If the control of a welding robot fails, this piece must stop the elbow by taking 188 J from an iron dog on the lower arm, without breaking the aluminium elbow housing. It stands in a boss 34 mm across, with room for a hole 50 mm deep below the floor of a recess that is 32 mm wide and 18 mm deep; measured outward from that floor, the dog strikes from 32 mm on, and nothing may stand out past 43 mm. A polyurethane buffer, bored to suit, is stretched over it for slow overruns, a fitter must be able to replace it from outside after a full-speed blow, and 4,000 a year are needed.

A stiff stop would pass the whole blow to the casting, so the pin is meant to bend. Its full plastic moment is d³/6 times the yield stress. With 16 mm and about 800 MPa that is 683 × 800 = 546 N m. The blow then bends it by 188 / 546 = 0.34 rad, about 20°, at 546 / 0.032 = 17 kN.

42CrMo4, quenched and tempered to 32 HRC, has that strength and still bends without cracking. A case-hardened pin could snap.

The pin is turned, 89 mm long. It sits 48 mm deep, and its lower 38 mm are ground 0.03 mm over 16 mm for a press fit. The rest is 15.96 mm and slides in. It stands out 41 mm, so the dog has 9 mm of it to strike. An M6 thread, 10 mm deep in the free end, takes a puller. The end that shows is painted.

CAD program (CadQuery, mm):

```python
"""Elbow stop pin. Its root lies on z = 0. On an overrun it bends against a dog of the lower arm, and is then drawn and renewed"""

import math
import cadquery as cq

PLAY, TIGHT = 0.04, 0.02  # off a pilot that slides in, on a journal that is pressed
THREAD_PITCH = {6: 1}
BUFFER_HEIGHT = 18

ELBOW_BUFFER_STEP = -43
ELBOW_PIN_D = 16
ELBOW_PIN_ROOT = -20
ELBOW_PIN_SEATED = 48


def tap_drill(size, depth, spare=3):
    """Diameter and depth of the hole under a thread."""
    return size - THREAD_PITCH[size], depth + spare * THREAD_PITCH[size]  # spare: pitches drilled past the thread


def tapped(size, top, depth):
    """The solid that a tapped hole takes away, drill point included."""
    core, deep = tap_drill(size, depth)
    point = core / 2 * math.tan(math.radians(20))
    return (
        cq.Workplane("XZ")
        .polyline([
            (0, top),
            (size / 2, top),
            (size / 2, top - depth),
            (core / 2, top - depth),
            (core / 2, top - deep),
            (0, top - deep - point),
        ])
        .close()
        .revolve(360, (0, 0), (0, 1))
    )


ELBOW_PIN_TIP = ELBOW_PIN_ROOT - ELBOW_BUFFER_STEP + BUFFER_HEIGHT

journal = (
    cq.Workplane("XY", origin=(0, 0, -ELBOW_PIN_SEATED))
    .circle((ELBOW_PIN_D + 1.5 * TIGHT) / 2)
    .extrude(ELBOW_PIN_SEATED - 10)
    .faces("<Z")
    .chamfer(1)
)
pilot = (
    cq.Workplane("XY", origin=(0, 0, -10))
    .circle((ELBOW_PIN_D - PLAY) / 2)
    .extrude(ELBOW_PIN_TIP + 10)
    .faces(">Z")
    .chamfer(1)
)

# thread for the puller
result = journal.union(pilot).cut(tapped(6, ELBOW_PIN_TIP, 10))
```
